A robot arm's iron base has a pocket in its side for the back-up batteries. This part closes the pocket and comes off whenever the cells are changed.

- Opening: 180 mm wide, 111 mm high.
- Four M8 tapped holes surround it, 206 mm apart across and 135 mm apart in height. Measured from the lower left hole, the opening starts 13 mm to the right and 12 mm up.
- The machined face reaches 18 mm past the hole centres at the sides, and 14 mm above and below.
- A soft rubber gasket, 1.5 mm thick, lies between and has to be squeezed to 1.2 mm.
- Cutting fluid and chips strike it, and trolleys may knock it.
- 300 a year.

The cover only has to stay flat, press on a gasket and take knocks, so it is a plain plate of S235 steel, painted against the cutting fluid. Its outline is laser-cut. At 300 a year a blanking tool would save little on a part with four holes and no bends.

The plate is 230 × 159 mm. That puts its edge 12 mm outside every screw centre and keeps it within the machined face. The corners have a 6 mm radius, so they don't catch hands or cables. The holes are 9 mm, which gives the M8 screws 1 mm of play.

Thickness decides how well the gasket is pressed between screws that stand 206 mm apart. Bending stiffness grows with the cube of thickness, so 6 mm is 8 times as stiff as 3 mm for twice the weight, 1.7 kg.

The gasket needs that stiffness. Even soft cellular rubber needs about 0.04 MPa to give 0.3 mm, which is 1 N per mm along each 24 mm wide long side, and under that a 3 mm plate would bow 0.6 mm between the screws. Midway the gasket would then hardly be pressed, and cutting fluid could reach the batteries. The 6 mm plate bows 0.08 mm.

So soft a gasket needs only about 160 N from each screw, and an M8 screw, even lightly tightened, would crush it. The gasket's designer is therefore asked for soft cellular rubber with a 17 mm hole round each screw, and in each hole a steel ring, 1.2 mm thick, 9 mm inside and 16 mm across. With the plate screwed down on the rings, the gasket stays within 0.1 mm of its 1.2 mm. Past plate and ring, an M8 × 16 screw still reaches 8.8 mm into the iron.

The model, in CadQuery, is of the plate alone, without the gasket and its steel rings:

```python
"""Side cover, seen from outside with y up. The lower left hole is at (-115, 20), and the gasket lies under z = 0."""

import cadquery as cq

SIDE_COVER, SIDE_SCREWS = (-127, 103, 8, 167), [(x, z) for x in (-115, 91) for z in (20, 155)]
SCREW_CLEARANCE = 9  # M8
CORNER_RADIUS = 6
t = 6  # S235, stiff enough to press the gasket midway between the screws

u0, u1, v0, v1 = SIDE_COVER

result = (
    cq.Workplane("XY")
    .box(u1 - u0, v1 - v0, t, centered=False)
    .translate((u0, v0, 0))
    .edges("|Z")
    .fillet(CORNER_RADIUS)
    .cut(cq.Workplane("XY").pushPoints(SIDE_SCREWS).circle(SCREW_CLEARANCE / 2).extrude(t))
)
```
